A servo motor's housing has an opening through which the brake's plug is reached. It needs a lid.

- Opening: 17 x 32 mm, in a flat machined pad.
- Tapped M3 holes in the pad: 18 x 41 mm apart, centred on the opening. The screws come with captive washers.
- A flat rubber gasket, 1 mm thick, lies under the lid and must be squeezed to 0.8 mm all round.
- The pad is about 24.1 x 47.1 mm, and the lid should not overhang it.
- IP67, indoors, 0 to 40 °C; black like the housing.
- Opened only for service; 12,000 a year.

A flat lid with four holes is a stamping. It is pierced and blanked from DC01 strip in a progressive die, then tumbled and painted against rust.

The gasket needs pressure between the screws too, and they stand 41 mm apart, so stiffness sets the material. Aluminium of the same 2 mm thickness would bow three times as far.

The outline is 24 x 47 mm with 2.5 mm corners, just inside the pad's edge. It covers the opening by 3.5 mm along the sides and 7.5 mm at the ends. The holes are 3.2 mm, and the washers spread the screws' load over their edges.

The part in CadQuery (millimetres):

```python
"""Blank plate."""

import cadquery as cq

CLEAR = {3: 3.4, 4: 4.5, 5: 5.5}
HATCH = (24, 47)
HATCH_SCREWS = (18, 41)
PLATE_T = 2

result = (
    cq.Workplane("XY")
    .box(*HATCH, PLATE_T, centered=(True, True, False))
    .edges("|Z")
    .fillet(2.5)
    .faces(">Z")
    .workplane(origin=(0, 0, PLATE_T))
    .rarray(*HATCH_SCREWS, 2, 2)
    .hole(CLEAR[3] - 0.2)
)
```
